- Equipment floor of a UAV, with the payload at its front end. 50 a year.
- x aft from the wing's leading edge, y from the centreline; mm.
- Carried on rails at y ±40, 5 wide, and on a thin web at y 0 that ends at x 240 and has a notch, 4 deep and 28 long at the top, for each payload strap to pass under the deck. It is bonded in between x −16 and 286, across a fuselage joint at x 105. About 105 of width is free.
- M3 standoffs: power board at x 119, holes 78 x 56; autopilot at x 194, holes 30.5 square; video transmitter at x 256, holes 20 square.
- A 24 x 16 radio receiver is taped down at x 186, y 33.
- The transmitter sits on a 58 x 72 heat plate that must get air from below.
- Payload: 0.5 kg at x 30, held by two straps 20 wide, 36 apart. At 3 g it presses with 15 N.
- Lowest mass that holds.

With rails at both sides and a web in the middle, no span is wider than 40 mm over most of the length. Birch plywood 2 mm thick is enough for 15 N, and laser cutting gives all the hole patterns in one pass. The deck is 302 x 86 mm in one piece, so it also ties the two fuselage lengths together across their joint.

Twelve 3.4 mm holes take the standoffs' screws. Four slots, 24 x 3.5 mm and 28 mm either side of the centreline, take the payload straps.

Much of the rest is cut away to save mass. Under the power board and the autopilot the windows come in pairs, with an 8 mm strip left between them to lie on the centre web. Two windows of 54 x 19 mm let air up to the heat plate. The sheet stays whole under the taped receiver.

The part in CadQuery (millimetres):

```python
"""Avionics deck."""

import cadquery as cq

M3_CLEAR = 3.4
DECK_T = 2
DECK_W = 86
DECK_X0 = -16
DECK_X1 = 286
STRAP_W = 20
PAYLOAD_X, PAYLOAD_STRAP_PITCH = 30, 36
BOARD_X = 119
BOARD_HOLES = (78, 56)
PILOT_X = 194
PILOT_HOLES = 30.5
VIDEO_X = 256
VIDEO_HOLES = 20
PATTERNS = [(BOARD_X, *BOARD_HOLES), (PILOT_X, PILOT_HOLES, PILOT_HOLES), (VIDEO_X, VIDEO_HOLES, VIDEO_HOLES)]
STANDOFFS = [(x + a * long / 2, b * wide / 2) for x, long, wide in PATTERNS for a in (-1, 1) for b in (-1, 1)]


def windows(x, points, length, width, radius):
    """Rounded rectangular cutters at points around (x, 0)."""
    return (
        cq.Workplane("XY", origin=(x, 0, 0))
        .pushPoints(points)
        .rect(length, width)
        .extrude(DECK_T)
        .edges("|Z")
        .fillet(radius)
    )


deck = (
    cq.Workplane("XY")
    .box(DECK_X1 - DECK_X0, DECK_W, DECK_T, centered=(True, True, False))
    .edges("|Z")
    .fillet(5)
    .translate(((DECK_X0 + DECK_X1) / 2, 0, 0))
)
deck = deck.cut(cq.Workplane("XY").pushPoints(STANDOFFS).circle(M3_CLEAR / 2).extrude(DECK_T))

# the strip between each pair of windows lies on the centre keel
deck = deck.cut(windows(BOARD_X, [(0, -18), (0, 18)], 62, 28, 8))
deck = deck.cut(windows(PILOT_X, [(0, -12), (0, 12)], 20, 16, 6))
# air reaches the heat plate from below
deck = deck.cut(windows(VIDEO_X - 3, [(0, -25.5), (0, 25.5)], 54, 19, 8))

# strap slots for the payload
deck = deck.cut(
    cq.Workplane("XY", origin=(PAYLOAD_X, 0, 0))
    .rarray(PAYLOAD_STRAP_PITCH, 56, 2, 2)
    .slot2D(STRAP_W + 4, 3.5)
    .extrude(DECK_T)
)
deck = deck.cut(
    windows(PAYLOAD_X, [(-PAYLOAD_STRAP_PITCH / 2, 0), (PAYLOAD_STRAP_PITCH / 2, 0)], 24, 32, 8)
)

result = deck
```
